Two small servo motors in a robot's forearm each drive a toothed belt, and each needs a mount that lets the belt be tensioned. The motor is 40 mm square, with a 30 mm pilot 2.5 mm high and four 3.4 mm holes on a 46 mm circle in a 5 mm flange.

The forearm offers a machined ledge, level with the motor's flange, that runs from 24 to 42 mm below the motor's axis and 25 mm to either side. The belt runs 20 mm above the flange, within about 10° of the ledge's length, and pulls with up to 150 N. It needs 2 mm of adjustment either way. The room is closed and dry. With two per robot, that's 1,200 a year.

A flat plate does the whole job. It lies on the ledge, and the motor hangs from its underside beside the ledge, so nothing has to be bent or welded. It's laser cut from 3.04 mm S235 and zinc plated.

The plate is 44 × 61 mm. A 30.3 mm hole locates the motor's pilot, which is shorter than the plate is thick and so doesn't stand out toward the belt. The four M3 threads are cut in the plate itself: screws 8 mm long pass the 5 mm flange and fill the thickness, with no nuts under the belt.

Two slots, 22 mm apart and 32 mm below the motor's axis, take M4 screws into the ledge. They run along the ledge and give 2 mm either way.

The belt tries to turn the plate about those screws with 150 × 32 = 4.8 N m, or about 220 N at each. An M4 holds that by friction.

The model, in CadQuery:

```python
"""Motor plate."""

import cadquery as cq

THICK = 3.04
CLEAR = {3: 3.4, 4: 4.5, 5: 5.5, 6: 6.6, 8: 9, 10: 11, 12: 13.5, 16: 18}

# AC servo motor 200 V 150 W, 0.48 N m, 5000 rpm, brake 24 V 0.48 N m, absolute encoder
J5_SERVO_PCD = 46
J5_SERVO_SCREW = 3
J5_SERVO_PILOT = 30
MOTOR_PLATE_SCREWS = [(-11, -32), (11, -32)]

plate = (
    cq.Workplane("XY")
    .center(0, -8.5)
    .rect(44, 61)
    .extrude(THICK)
    .edges("|Z")
    .fillet(5)
)

plate = (
    plate.faces(">Z")
    .workplane(origin=(0, 0, THICK))
    .pushPoints(MOTOR_PLATE_SCREWS)
    .slot2D(4 + CLEAR[4], CLEAR[4])  # the belt is tensioned here
    .cutThruAll()
)

plate = (
    plate.faces(">Z")
    .workplane(origin=(0, 0, THICK))
    .hole(J5_SERVO_PILOT + 0.3)
)

plate = (
    plate.faces(">Z")
    .workplane(origin=(0, 0, THICK))
    .polarArray(J5_SERVO_PCD / 2, 45, 360, 4)
    .hole(J5_SERVO_SCREW)
)

result = plate
```
